A sprung foot keeps a syringe needle straight and hangs from two rods, 800 rods a year. Heights are from the top of the plastic arm in which the rods slide. That arm is 15 mm thick with 5.03 mm bores. The foot's top lies 82 mm below the datum at rest, and an M3 screw comes up through the foot, 5.5 mm into the rod. The foot must rise 52 mm and then stop against a second arm, whose underside is 55 mm above the datum. At rest the rod must not fall through.

A light beam crosses a 10 mm wide slot round one rod, 4 mm above the datum, and must be broken after 1 mm of lift and stay broken. A spring pushes down with up to 3 N per rod. Solvent vapour is about.

One headed pin does all the jobs. The shank is 5 mm thick and slides in the 5.03 mm bore over 15 mm of guidance. Stainless steel runs dry in plastic and stands the solvents.

The head is 8 mm across and 3 mm thick. At rest it lies on the lower arm and keeps the rod from falling; after 52 mm it meets the upper arm. Its top is also 1 mm under the light beam, so a lift of 1 mm breaks it, and the shank that follows keeps it broken. In the 10 mm slot the head has 1 mm a side.

A sliding-head lathe turns the rod from 8 mm bar; its guide bush holds the bar close beside the tool, so the 82 mm of thin shank cannot bend away. Heading from drawn wire would save some 20 g of chips a rod, but at 800 rods that is only 16 kg of steel a year, too little to pay for the dies. The lower end is tapped M3, 6.5 mm deep, so the 5.5 mm of screw cannot bottom before the foot is tight. A 0.3 mm chamfer leads the rod into its bore.

The part in CadQuery (millimetres):

```python
"""Needle guide rod, at rest. The brief's datum, the top of the lower arm, lies at z = 92 here."""

import cadquery as cq

PITCH = {2.5: 0.45, 3: 0.5, 4: 0.7, 5: 0.8, 6: 1, 8: 1.25}


def blind_thread(on, d, depth):
    """A tapped hole up from the origin of an upright plane, with the tap drill's run-out and point."""
    core, floor = (d - PITCH[d]) / 2, depth + 1.5 * PITCH[d] + 0.1
    return (
        cq.Workplane(on)
        .polyline([(0, 0), (d / 2, 0), (d / 2, depth), (core, depth), (core, floor), (0, floor + 0.6 * core)])
        .close()
        .revolve(360, (0, 0, 0), (0, 1, 0))
    )


GUIDE_TRAVEL = 52
FLANGE_Z = (156, 159)
LOW_HOLDER = (77, 92)
TOP_HOLDER = (147, FLANGE_Z[1] - 0.2)
GUIDE_FOOT_Z = (2, 10)
GUIDE_ROD_D = 5
GUIDE_HEAD_D = 8

low, head = GUIDE_FOOT_Z[1], LOW_HOLDER[1]
top = TOP_HOLDER[0] - GUIDE_TRAVEL

rod = cq.Workplane("XY", origin=(0, 0, low)).circle(GUIDE_ROD_D / 2).extrude(head - low)
rod = rod.faces("<Z").edges().chamfer(0.3)

cap = cq.Workplane("XY", origin=(0, 0, head)).circle(GUIDE_HEAD_D / 2).extrude(top - head)
cap = cap.faces(">Z").edges().chamfer(0.3)

result = rod.union(cap).cut(blind_thread(cq.Plane.named("XZ", origin=(0, 0, low)), 3, 6.5))
```
